- Forms the middle of a fruit-picking arm's forearm, between elbow and wrist.
- Each end slides over a spigot, 55.96 mm across and 30 mm long, and butts on a 60 mm flange. The flanges are 138 mm apart.
- Each spigot has M3 threads at 0, 90, 180 and 270 degrees, 12 mm from its flange, and a reamed 3 mm dowel hole at 45 degrees at the same distance.
- Both ends must be clocked to each other, since the elbow and wrist axes are parallel.
- Bending up to 54 N m at the elbow end.
- The elbow carries this weight, so keep it light.
- Cables are tied round the outside. Damp air.
- Ten a year.

A round tube is light for its stiffness and needs work only at its ends. I take aluminium 6061 tube, 60 x 2.5 mm, face it to 138 mm and anodise it.

Drawn tube is not round or true enough to locate a joint, so both ends are bored to 56 mm. That leaves a 2 mm wall and 0.04 mm of play on the spigot. The bore is 31 mm deep, 1 mm more than the spigot, so the tube seats on its flange and not on the step. A small lead-in helps it on.

At 54 N m the bored section sees 54,000 / 5,110 = 10.6 MPa, and about three times that at the edge of a screw hole. Strength is no concern.

Each end has four 3.4 mm holes for the M3 screws. Those have play, so they cannot set the angle. One reamed 3 mm hole per end, on the same line, takes a dowel and does.

CAD program (OpenSCAD, mm):

```openscad
// Arm tube.

$fn = 192;

CLEAR_3 = 3.4;
SLIP_HOLE_3 = 3.02;  // reamed for a dowel to slide in
LEAD = 0.5;  // lead-in chamfer on seats and spigots
TUBE_D = 60;
TUBE_T = 2.5;
TUBE_L = 138;
TUBE_SCREW = 12;
TUBE_SEAT = 56;
SPIGOT_L = 30;
TUBE_PIN_TURN = 45;
eps = 0.01;

// A bore up from z = 0 with a lead-in at its mouth.
module seat(d, depth) {
    rotate_extrude()
        polygon([
            [0, -eps],
            [d / 2 + LEAD + eps, -eps],
            [d / 2, LEAD],
            [d / 2, depth],
            [0, depth]
        ]);
}

difference() {
    cylinder(d = TUBE_D, h = TUBE_L);
    translate([0, 0, -eps])
        cylinder(d = TUBE_D - 2 * TUBE_T, h = TUBE_L + 2 * eps);

    seat(TUBE_SEAT, SPIGOT_L + 1);
    translate([0, 0, TUBE_L])
        mirror([0, 0, 1])
            seat(TUBE_SEAT, SPIGOT_L + 1);

    for (z = [TUBE_SCREW, TUBE_L - TUBE_SCREW])
        translate([0, 0, z]) {
            for (turn = [0, 90])
                rotate([0, 90, turn])
                    cylinder(d = CLEAR_3, h = TUBE_D + 2 * eps, center = true);
            rotate([0, 90, TUBE_PIN_TURN])
                cylinder(d = SLIP_HOLE_3, h = TUBE_D / 2 + eps);
        }
}
```
